Fitters reach the brake's plug inside a motor through a cross-shaped opening, 27.6 mm over its arms and 17.6 mm across each arm. Close that opening against water jets with a removable part. It lies on a flat landing about 35 mm wide and 33 mm long, with four blind M2 threads on a 23 mm square, and presses a 1 mm rubber gasket down to 0.8 mm. The screws are pan heads with captive washers. Plan for 10,000 a year.

Nothing stands above the landing, so a flat plate does the job and needs no forming. It is blanked with its holes in one stroke from DC01 sheet and painted against rust.

At 33 × 32 mm it stays on the landing and leaves a sealing strip at least 2.2 mm wide beyond the arms of the opening. The four 2.4 mm holes lie in the corners that the cross leaves free, so the screws stay outside the opening and need no seals of their own.

The sheet is 1.2 mm thick, to carry the gasket's pressure across the 23 mm between screws. Corners of 2 mm radius leave no points to catch a hand. Blanking still leaves the whole rim sharp, round the corners too, so the plates are tumbled before painting, which takes off the burr and helps the edge to hold its paint.

CAD program (build123d, mm):

```python
"""Lead cover."""

from math import acos, sin, tan
from build123d import *

CLEAR = {2: 2.4, 2.5: 2.9, 3: 3.4, 4: 4.5, 6: 6.6, 8: 9}  # ISO 273 medium
LID = (33, 32)
LID_T = 1.2
LID_PITCH = 23


def mirrored(half):
    """A whole outline from its right half, given from bottom to top."""
    return half + [(-x, y, *r) for x, y, *r in reversed(half)]


def square(w, h, r):
    return mirrored([(w / 2, -h / 2, r), (w / 2, h / 2, r)])


def grid(w, h):
    return [p[:2] for p in square(w, h, 0)]


def outline(points):
    """The face inside a list of corners, which are rounded where they have a radius."""
    edges, ends = [], []
    for before, (x, y, *r), after in zip([points[-1], *points], points, [*points[1:], points[0]]):
        corner = Vector(x, y)
        if r and r[0]:
            back, on = ((Vector(*p[:2]) - corner).normalized() for p in (before, after))
            half = acos(back.dot(on)) / 2
            start, end = (corner + way * (r[0] / tan(half)) for way in (back, on))
            edges.append(Edge.make_three_point_arc(start, corner + (back + on).normalized() * (r[0] / sin(half) - r[0]), end))
            ends.append((start, end))
        else:
            ends.append((corner, corner))
    edges += [Edge.make_line(a[1], b[0]) for a, b in zip(ends, [*ends[1:], ends[0]]) if (a[1] - b[0]).length > 1e-6]
    face = Face(Wire(edges))
    return face if face.normal_at().Z > 0 else -face


LID_SCREWS = grid(LID_PITCH, LID_PITCH)
LID_OUTLINE = square(*LID, 2)

with BuildPart() as cover:
    extrude(outline(LID_OUTLINE), LID_T)
    with Locations(*LID_SCREWS):
        Hole(CLEAR[2] / 2)

result = cover.part
```
